- Close the front of a small belt conveyor below the belt, so that fingers cannot reach the drum from ahead and a low tote rides up instead of catching.
- Datum: the front drum's axis; x ahead, z up.
- Belt: runs round the drum at a radius of 27 mm. Totes pass over at z = 27 mm.
- Side cheeks: inner faces 456 mm apart, reaching to x = 49 mm. Each has an M3 thread at (41, 15) and a 4.5 mm hole at (30, −17), whose screw comes from outside.
- Pedestal below: its top is at z = −33 mm.
- Load: a knock from a 40 kg tote arriving at 0.2 m/s.
- Indoors, in plain sight.
- 200 a year.

One piece of 2 mm aluminium 5052, cut by laser and bent, spans the 456 mm between the cheeks. Its face slopes from (53, −31) at the foot to (28, 20) at the head. The slope alone would not lift a low tote: it stands at 64° to the floor, and to push the front edge of a 40 kg tote, about 200 N, up it takes 400 N even without friction, as much as the whole tote weighs. No belt pushes that hard. So between the tabs the head is folded forward into a lip, 360 mm wide, which falls at 17° to (52, 15). Its top stays 6 mm below the totes' path, so a tote that arrives less than 6 mm low clears it and meets the round of the belt.

A tote that is 6 to 12 mm low rides up the lip. That takes 61 N without friction, and 120 N with a friction of 0.25. The belt that hands the tote over still carries the other 200 N, and pushes with 100 N at a friction of 0.5. The missing 20 N, over 19 mm, take 0.4 J of the 0.8 J that the tote brings along at 0.2 m/s. A belt that grips with less than 0.4 leaves it standing, and a tote more than 12 mm low stalls against the lip or under it. Before this conveyor takes its first tote, the conveyors that hand over totes must therefore be set to stand no more than 5 mm below this belt; the lip is there for what floor and load add.

The tote's 200 N bend the lip with 17 MPa, a fifth of what even soft 5052 bears. Its front corners are rounded and its edges broken, since hands can meet them. At each side it leaves 48 mm to the cheek, for the key to the M3 screw. Behind the slope, 5 mm remains to the belt.

A flat strip this long would bend when knocked. The foot therefore turns under into a flange, which stiffens it along its whole width.

At each side the plate has two fixings. A roughly triangular tab, bent forward from the slope, takes the M3 screw. An ear bent up from the flange has a 5.4 mm hole for a clinch nut, which the outer screw pulls on. The two points are 34 mm apart, so they fix the plate's angle, which one screw a side would leave free. The tabs are trimmed at the front and top, and begin 20 mm up the slope, so that they do not run out to a sharp point below.

CAD program (CadQuery, mm):

```python
"""Nose plate. Two screws on each side, 34 mm apart, set its angle: one in the tab, and one in the ear of the flange that stiffens its foot.

The front drum's axis, from which the brief measures, lies at x = 271, z = 614 here.
"""

import cadquery as cq

FAR = 1000  # reaches past any piece
THIN = 2
BEND_R = 2  # inside radius
SEAM = 1
CLEAR = {3: 3.4, 4: 4.5, 5: 5.5, 6: 6.6, 8: 9}  # ISO 273
CLINCH = {3: (4.2, 6.3, 1.5), 4: (5.4, 7.9, 2), 5: (6.4, 8.7, 2), 6: (8.7, 11, 4), 8: (10.5, 12.7, 5.5)}  # hole, body, height
CHEEK_Y, CHEEK_X = 228, 320
NOSE = ((324, 583), (299, 634))  # foot and head of its slope
NOSE_TAB, NOSE_SCREW = (20, 24), (312, 629)  # tab: where it starts up the slope, and its height; it does not run out to a point
NOSE_EAR, NOSE_EAR_Z, NOSE_EAR_SCREW = (293, 309), 604, (301, 597)  # on the flange that turns under its foot
NOSE_LIP, LIP_Y, LIP_CUT = (322, 627), 180, 628  # lip that lifts a low tote: its front, half its width, and the foot of the relief cuts beside its fold


def folded(line, t):
    """Section of a sheet that lies to the left of a line and is bent at the line's corners."""
    corners = [cq.Vector(*p) for p in line]
    normals = [cq.Vector(0, 0, 1).cross(b - a).normalized() for a, b in zip(corners, corners[1:])]
    mitres = [normals[0], *((m + n) * (1 / (1 + m.dot(n))) for m, n in zip(normals, normals[1:])), normals[-1]]
    behind = [corner + mitre * t for corner, mitre in zip(corners, mitres)]
    strip = cq.Sketch().polygon([*corners, *behind[::-1], corners[0]])
    for k in range(1, len(corners) - 1):
        outer, inner = (corners[k], behind[k]) if normals[k - 1].cross(normals[k]).z > 0 else (behind[k], corners[k])
        for corner, radius in ((outer, BEND_R + t), (inner, BEND_R)):
            strip = strip.reset().vertices(cq.selectors.NearestToPointSelector(corner.toTuple())).fillet(radius).reset()
    return strip


foot, head = (cq.Vector(x, 0, z) for x, z in NOSE)
slope = (head - foot).normalized()
start = foot + slope * NOSE_TAB[0]
half = CHEEK_Y - (BEND_R + THIN)  # to where the flat begins

tabs = (
    cq.Workplane(cq.Plane(start, cq.Vector(0, -1, 0), slope))
    .placeSketch(folded([(-CHEEK_Y, NOSE_TAB[1]), (-CHEEK_Y, -THIN), (CHEEK_Y, -THIN), (CHEEK_Y, NOSE_TAB[1])], THIN))
    .extrude((head - foot).Length - NOSE_TAB[0])
    .intersect(cq.Workplane("XY").box(CHEEK_X + SEAM, 2 * FAR, head.z + SEAM, centered=(False, True, False)))
)
plate = (
    cq.Workplane("XZ")
    .placeSketch(folded([(NOSE_EAR[0], foot.z), *NOSE], THIN))
    .extrude(half, both=True)
)
ears = (
    cq.Workplane("YZ", origin=(NOSE_EAR[0], 0, 0))
    .placeSketch(folded([(-CHEEK_Y, NOSE_EAR_Z), (-CHEEK_Y, foot.z), (CHEEK_Y, foot.z), (CHEEK_Y, NOSE_EAR_Z)], THIN))
    .extrude(NOSE_EAR[1] - NOSE_EAR[0])
)
nose = (
    tabs.union(plate)
    .union(ears)
    .cut(cq.Workplane("XZ").moveTo(*NOSE_SCREW).circle(CLEAR[3] / 2).extrude(FAR, both=True))
    .cut(cq.Workplane("XZ").moveTo(*NOSE_EAR_SCREW).circle(CLINCH[4][0] / 2).extrude(FAR, both=True))
)

# The lip comes last, so that the screw holes do not run through it
relief = cq.Workplane("XY", origin=(0, 0, LIP_CUT)).box(2 * FAR, 2 * (LIP_Y + SEAM), FAR, centered=(True, True, False))
lip = (
    cq.Workplane("XZ")
    .placeSketch(folded([(start.x, start.z), NOSE[1], NOSE_LIP], THIN))
    .extrude(LIP_Y, both=True)
)
nose = (
    nose.cut(relief)
    .union(lip)
    .edges()
    .filter(lambda e: e.Center().x > CHEEK_X and abs(abs(e.Center().y) - LIP_Y) < SEAM)
    .fillet(2 * THIN)
)

result = nose
```
